A cover is needed for the electronics on top of a six-armed drone. It stands in sun, rain and rotor wash. Heights are over the deck on which it sits; arm 1 points along +x, the rest every 60°.

- The deck's edge is 170 mm out over the arms and 165 between them.
- Inside: a flight controller, 56 by 94 mm, its top at 85; two radio units at x 71 to 113 on both sides, y ±33, tops at 62.
- Over each arm a plate tongue 60 mm wide passes out through the cover, its top at 46, with a 4 mm foam strip on it. More foam, 9 mm thick, stands on the root's flanks 24 mm from the arm's line. The cover should squeeze all this foam by about 30%.
- Four fixing blocks, 14 mm wide, will be bonded to its inner face at x ±24, front and rear. Their outer faces are at y ±161.

Volume: 200 a year.

At 200 a year a large thin shell suits vacuum forming over one raised tool. The tool shapes the inside, which is the side that has to meet the blocks. I choose ASA because it stands up to sunlight, with a 2 mm wall.

The plan has twelve sides: flats 167 mm out over the arms and 163 between them, so the rim stays on the deck and the inner face of the front and rear skirts meets the blocks at 161. The walls lean in by 3 degrees to release from the tool, and a 6 mm radius leads into the dome. The dome rises to 108 mm over the rim and clears the flight controller.

Shallow grooves, 2 mm deep, run along the dome and up each skirt to stiffen the skin. The six arm notches are routed afterwards, 61 mm wide and 48.4 mm high. They squeeze the top foam from 4 to 2.7 mm and the side foam from 9 to 6.5 mm. The rim stands 0.3 mm off the deck, as room for the trimmed edge.

The model, in CadQuery:

```python
"""Canopy. z = 0 is its rim, 0.3 over the deck."""

import math
import cadquery as cq

ARMS = 6
ARM_STEP = 360 // ARMS
ARM_Z = 666  # arm axes over the floor
TRIM = 0.3  # room at a formed shell's trimmed edge
BODY_H = 44  # between the plates
TOP_T = 2
DECK_Z = ARM_Z - BODY_H / 2  # upper face of the bottom plate
ROOF_Z = ARM_Z + BODY_H / 2 + TOP_T  # upper face of the top plate
CANOPY_ARM_R, CANOPY_SKIRT_R = 167, 163  # at the rim: faces over the arms, and skirts between them
CANOPY_WALL = 2
CANOPY_DRAFT = 3
CANOPY_EDGE = 6  # radius between dome and walls
CANOPY_SPINE = [(-180, 64), (-135, 91), (-90, 104), (-45, 108), (0, 105), (45, 98), (90, 86), (135, 71), (180, 53)]  # y, height over the rim
CANOPY_CROWN = [(0, 0), (60, 2), (120, 10), (180, 34)]  # x, fall from the spine
GROOVE_R, GROOVE_DEEP, GROOVE_LANES = 8, 2, [(-101, 6.6), (0, 0), (101, 6.6)]  # x, fall from the spine
NOTCH_W = 61  # where the arms leave
SEAL_GAP = 2.7
RIM_Z = DECK_Z + TRIM
NOTCH_H = ROOF_Z + SEAL_GAP - RIM_Z


def twelve_sides(arm_r, skirt_r):
    """The body's plan: six faces square to the arms, and six between them."""
    half_step = math.radians(ARM_STEP / 2)
    half_w = (skirt_r - arm_r * math.cos(half_step)) / math.sin(half_step)
    corners = []
    for i in range(ARMS):
        a = math.radians(i * ARM_STEP)
        for w in (-half_w, half_w):
            corners.append((arm_r * math.cos(a) - w * math.sin(a), arm_r * math.sin(a) + w * math.cos(a)))
    return corners


def set_in(points, inset):
    """Points of a curve, moved under it by inset."""
    curve = cq.Edge.makeSpline([cq.Vector(*p) for p in points], parameters=list(range(len(points))))
    slopes = [curve.tangentAt(i, mode="parameter") for i in range(len(points))]
    return [(x, z - inset / abs(t.x)) for (x, z), t in zip(points, slopes)]


def canopy_body(inset, below):
    """The plain canopy, set in by inset: twelve walls under a cambered dome, running on so far below the rim."""
    grow = below * math.tan(math.radians(CANOPY_DRAFT)) - inset
    crown = set_in([(-x, -fall) for x, fall in CANOPY_CROWN[:0:-1]] + [(x, -fall) for x, fall in CANOPY_CROWN], inset)
    sections = [
        cq.Workplane("XZ", origin=(0, y, 0))
        .spline([(x, height + z + inset) for x, z in crown])
        .lineTo(crown[-1][0], -20)
        .lineTo(crown[0][0], -20)
        .close()
        .val()
        for y, height in set_in(CANOPY_SPINE, inset)
    ]
    dome = cq.Workplane(obj=cq.Solid.makeLoft(sections))
    return (
        cq.Workplane("XY", origin=(0, 0, -below))
        .polyline(twelve_sides(CANOPY_ARM_R + grow, CANOPY_SKIRT_R + grow))
        .close()
        .extrude(130, taper=CANOPY_DRAFT)
        .intersect(dome)
        .faces(">Z")
        .edges()
        .fillet(CANOPY_EDGE - inset)
    )


def grooved_canopy(inset, below=0):
    """With the spine and shoulder grooves, and an upright one on each skirt."""
    stand_off = GROOVE_R - GROOVE_DEEP  # of each groove's centre line from the skin
    body = canopy_body(inset, below)
    for x, fall in GROOVE_LANES:
        lane = cq.Workplane("YZ", origin=(x, 0, 0)).spline(
            [(y, height - fall) for y, height in set_in(CANOPY_SPINE, -stand_off)]
        )
        start = cq.Plane(origin=lane.val().startPoint(), normal=lane.val().tangentAt(0))
        body = body.cut(cq.Workplane(start).circle(GROOVE_R + inset).sweep(lane))
    upright = cq.Workplane("XY").cylinder(260, GROOVE_R + inset).rotate((0, 0, 0), (0, 1, 0), -CANOPY_DRAFT).val()
    uprights = (
        cq.Workplane("XY")
        .polarArray(CANOPY_SKIRT_R + stand_off, ARM_STEP / 2, 360, ARMS)
        .eachpoint(lambda loc: upright.moved(loc))
    )
    return body.cut(uprights)


notches = cq.Workplane("XY").polarArray(CANOPY_ARM_R, 0, 360, ARMS).box(24, NOTCH_W, 2 * NOTCH_H)
canopy = grooved_canopy(0).cut(grooved_canopy(CANOPY_WALL)).cut(notches)

result = canopy
```
